- Purpose: holds sheet down on the bed of a hand brake and forms the inside of the fold.
- Datum: the fold line, at the bed's front edge. The bed runs 69.5 mm back from it.
- Sheet: mild steel up to 0.76 mm thick and 762 mm wide; inside fold radius about 1 mm.
- Uprights at the bed's ends: inner faces 770 mm apart.
- Clamping: the owner's C-clamps, no more than 250 mm apart.
- Leaf: its face turns about the fold line to 22° past upright, with the sheet between it and this part.
- Load: 2.2 kN upward, spread along the front edge. Lift between clamps should stay under 0.3 mm.
- The owner must be able to renew a worn edge without new parts.
- Yearly need: 3,000.

A loose flat bar is enough, since the clamps support it every 250 mm. At 50 x 10 mm it lifts less than 0.2 mm between them. It is 762 mm long, as wide as the widest sheet, with 4 mm to spare at each upright.

The leaf leans 22° over the bar, so the front edge is bevelled 22.5° from upright. Set back 2 mm from the fold line, on 0.76 mm sheet, it leaves 1.0 mm for the sheet at full travel.

The bevel starts 1.5 mm above the underside, which leaves a short upright face for the corner radius to run into. That radius is 1 mm, the inside radius of the fold. Both long edges are the same, so the owner turns the bar round when one is worn.

Bright C45 flat comes to size and wears better than mild steel. It is sawn, milled on its two edges and oiled; paint would rub off on the sheet.

The part in CadQuery (millimetres):

```python
"""Press plate. Underside at z = 0, both long edges bevelled.

The origin is midway along and across the plate; in use the fold line is at y = -27.
"""

import math

import cadquery as cq

WORK_WIDTH = 762
PLATE_W, PLATE_T = 50, 10
BEVEL, NOSE_LAND = 22.5, 1.5
NOSE_R = 1                  # inside radius of the fold

top_w = PLATE_W - 2 * (PLATE_T - NOSE_LAND) * math.tan(math.radians(BEVEL))

plate = (
    cq.Workplane("YZ")
    .polyline([
        (-PLATE_W / 2, 0),
        (PLATE_W / 2, 0),
        (PLATE_W / 2, NOSE_LAND),
        (top_w / 2, PLATE_T),
        (-top_w / 2, PLATE_T),
        (-PLATE_W / 2, NOSE_LAND),
    ])
    .close()
    .extrude(WORK_WIDTH / 2, both=True)
    .faces("<Z").edges("|X").fillet(NOSE_R)
)

result = plate
```
